The last link of a robot arm joins the wrist to a force sensor and shelters a small circuit board. Take the sensor's seating face as zero. The sensor is Ø63, centres with a Ø48.96 pilot 1.5 mm high, and is held by six M3 screws on a 55 mm circle, the first at 30°, with a 3 mm pin at 180°. At 29.25 mm lies the face of the wrist's port: a Ø56.96 spigot, 7 long, enters it, with six M3 countersunk radial screws 3.5 below the face from 0°, and a 3 mm pin at 30° that stands 2 mm proud. Sealing rings slide over this end at Ø61.6. The board is Ø47, with three M2.5 screws on a 39 mm circle at 60°, 180° and 300°, and is fitted from the sensor's side; wires pass through an Ø8 hole in its middle to the wrist. An M8 panel socket with 6 mm of M8x0.5 thread points out at 0°, height 11.5. Moments reach 12 N m. IP54, 4,000 a year.

Both ends must be coaxial and the inside hollow, so the part is turned from 6061-T6 tube, then milled, tapped and anodised.

The sensor's M3 threads on Ø55 fix the wall. Between the Ø49 bore and the Ø63 outside there are 7 mm, with the threads near the middle. The same wall gives the M8 socket 6.3 mm of metal behind a shallow Ø11 spot face, enough for its 6 mm thread.

At the wrist's end a lip of Ø61.6 outside and Ø57 inside, 7 mm long, takes the spigot. It has countersinks for the radial screws and a notch for the pin.

The board needs support without closing the way for the wires. A 4 mm thick inner ring is left below the port, and its Ø32 bore clears them. It is milled away to three lugs, 7 mm wide, under the three screws, which saves 10 g and frees the board's back. The board bears on their sensor side, so it can be changed once the sensor is off.

Bare metal joints can't be counted on for IP54, so the sensor's seat and the socket's thread are fitted with a thin film of non-setting polyurethane jointing compound, at the sensor on the 2.5 mm of face outside its screws. The sensor then comes off without force, and the film is wiped away and renewed whenever it has been off. Silicone would seal too, but it would bond the sensor on, and its vapour can foul the brushes of the slip ring that the board's wires lead to in the wrist.

CAD program (CadQuery, mm):

```python
"""Tool housing. The sensor's seating face lies at z = 17, and Z points to the wrist.
Non-setting jointing compound seals this face outside the screws, and the socket's thread."""

import cadquery as cq

TOOL_LENGTH = 92.1
PITCH = {3: 0.5}
SUNK_HEAD = {3: 5.6}  # DIN 965
SINK = 0.2  # countersunk heads lie so far under the face
RUN_OUT = 2  # pitches drilled beyond a blind thread
POINT = 0.3  # length of a drill's point, in diameters
GAP = 0.3  # between two links, under the band
BAND_STEP = 1.2  # the lip's radius is so much under that of the wrist's barrel, for the two rings
PIN_PRESS = 0.02  # a pressed pin's hole is reamed so much under
LEAD_IN = 0.4

R = 32  # barrel
OUT = 45.55  # port's axis to the output end
LIP = 7  # length of the port's lip
BORE = 28.5  # radius of the port's bore
SEAM_SCREW = 3
SEAM_COUNT = 6
LIP_R = R - BAND_STEP

KEY_D = 3
KEY_LENGTH = 6
KEY_NOTCH = 3.1
NOTCH_DEPTH = (LIP + KEY_D) / 2 + 0.3
TOOL_D = 63
TOOL_TOP = TOOL_LENGTH - OUT - GAP
SENSOR_TOP = 17
SENSOR_CIRCLE = 55
SENSOR_TAP = 7.5
TOOL_ROOM, TOOL_LUG, TOOL_LUG_W, TOOL_LUG_BORE, TOOL_LUG_ROOT = 49, 4, 7, 32, 3.2  # three lugs carry the board
TOOL_BOARD_Z = TOOL_TOP - LIP - TOOL_LUG
TOOL_BOARD_CIRCLE = 39
SOCKET_Z, SOCKET_SEAT, SOCKET_FACE = 28.5, 30.8, 11


def turned(points):
    """Half section of corners (r, z), revolved about Z."""
    return cq.Workplane("XZ").polyline(points).close().revolve(360, (0, 0), (0, 1))


def tapped(d, depth):
    """A tapped hole with its run-out, from z = 0 down."""
    core, bottom = (d - PITCH[d]) / 2, depth + RUN_OUT * PITCH[d]
    return turned([(0, SINK), (d / 2, SINK), (d / 2, -depth), (core, -depth), (core, -bottom), (0, -bottom - 2 * POINT * core)])


def countersunk(d, depth):
    """A close clearance hole for a DIN 965 head, from z = 0 down."""
    mouth, hole = SUNK_HEAD[d] / 2 + SINK, d / 2 + 0.1
    return turned([(0, 1), (mouth + 1, 1), (hole, hole - mouth), (hole, -depth), (0, -depth)])


def key_notch():
    """The notch in a port's lip that the spigot's pin slides into."""
    return (
        cq.Workplane("XY")
        .center(BORE + 1, 0)
        .box(6, KEY_NOTCH, 2 * NOTCH_DEPTH)
        .rotate((0, 0, 0), (0, 0, 1), 180 / SEAM_COUNT)
    )


DOWEL_HOLE = KEY_LENGTH / 2 + 0.5


def lug_windows():
    """The three windows between three spokes, one of them about X."""
    spokes = (
        cq.Workplane("XY")
        .polarArray(TOOL_ROOM / 2, 0, 360, 3)
        .box(TOOL_ROOM, TOOL_LUG_W, TOOL_LUG, centered=(True, True, False))
    )
    return (
        cq.Workplane("XY")
        .circle(TOOL_ROOM / 2)
        .circle(TOOL_LUG_BORE / 4)
        .extrude(TOOL_LUG)
        .cut(spokes)
        .edges("|Z")
        .fillet(TOOL_LUG_ROOT)
        .rotate((0, 0, 0), (0, 0, 1), 180)
    )


def dowel_hole():
    """Blind, reamed for a pressed pin, from z = 0 down."""
    r, drill = (KEY_D - PIN_PRESS) / 2, KEY_D / 2 - 0.1
    return turned([(0, 0), (r, 0), (r, -DOWEL_HOLE), (drill, -DOWEL_HOLE), (drill, -DOWEL_HOLE - 1), (0, -DOWEL_HOLE - 1 - 2 * POINT * drill)])


def tool_housing_outline():
    r, room = TOOL_D / 2, TOOL_ROOM / 2
    return [
        (room + LEAD_IN, SENSOR_TOP),
        (r, SENSOR_TOP),
        (r, TOOL_TOP - LIP),
        # from the outside over the lip to the bore's floor
        (LIP_R, TOOL_TOP - LIP),
        (LIP_R, TOOL_TOP),
        (BORE + LEAD_IN, TOOL_TOP),
        (BORE, TOOL_TOP - LEAD_IN),
        (BORE, TOOL_TOP - LIP),
        (TOOL_LUG_BORE / 2, TOOL_TOP - LIP),
        (TOOL_LUG_BORE / 2, TOOL_BOARD_Z),
        (room, TOOL_BOARD_Z),
        (room, SENSOR_TOP + LEAD_IN),
    ]


top = cq.Workplane("XY", origin=(0, 0, TOOL_TOP))
sensor_face = cq.Workplane(cq.Plane((0, 0, SENSOR_TOP), (1, 0, 0), (0, 0, -1)))
socket_face = cq.Workplane("YZ", origin=(TOOL_D / 2, 0, SOCKET_Z))

dowel = dowel_hole().val()
sensor_screw = tapped(3, SENSOR_TAP).val()
seam_screw = (
    countersunk(SEAM_SCREW, 4)
    .rotate((0, 0, 0), (0, 1, 0), 90)
    .translate((LIP_R, 0, -LIP / 2))
    .val()
)

result = (
    turned(tool_housing_outline())
    .cut(lug_windows().translate((0, 0, TOOL_BOARD_Z)))
    .cut(sensor_face.pushPoints([(-SENSOR_CIRCLE / 2, 0)]).eachpoint(lambda loc: dowel.moved(loc), True))
    .cut(key_notch().translate((0, 0, TOOL_TOP)))
    .cut(top.polarArray(0, 0, 360, SEAM_COUNT).eachpoint(lambda loc: seam_screw.moved(loc), True))
    .cut(sensor_face.polarArray(SENSOR_CIRCLE / 2, 30, 360, 6).eachpoint(lambda loc: sensor_screw.moved(loc), True))
    .copyWorkplane(top)
    .polarArray(TOOL_BOARD_CIRCLE / 2, 60, 360, 3)
    .hole(2.5)
    .copyWorkplane(socket_face)
    .pushPoints([(0, 0)])
    .cboreHole(8, SOCKET_FACE, TOOL_D / 2 - SOCKET_SEAT, 10)
)
```
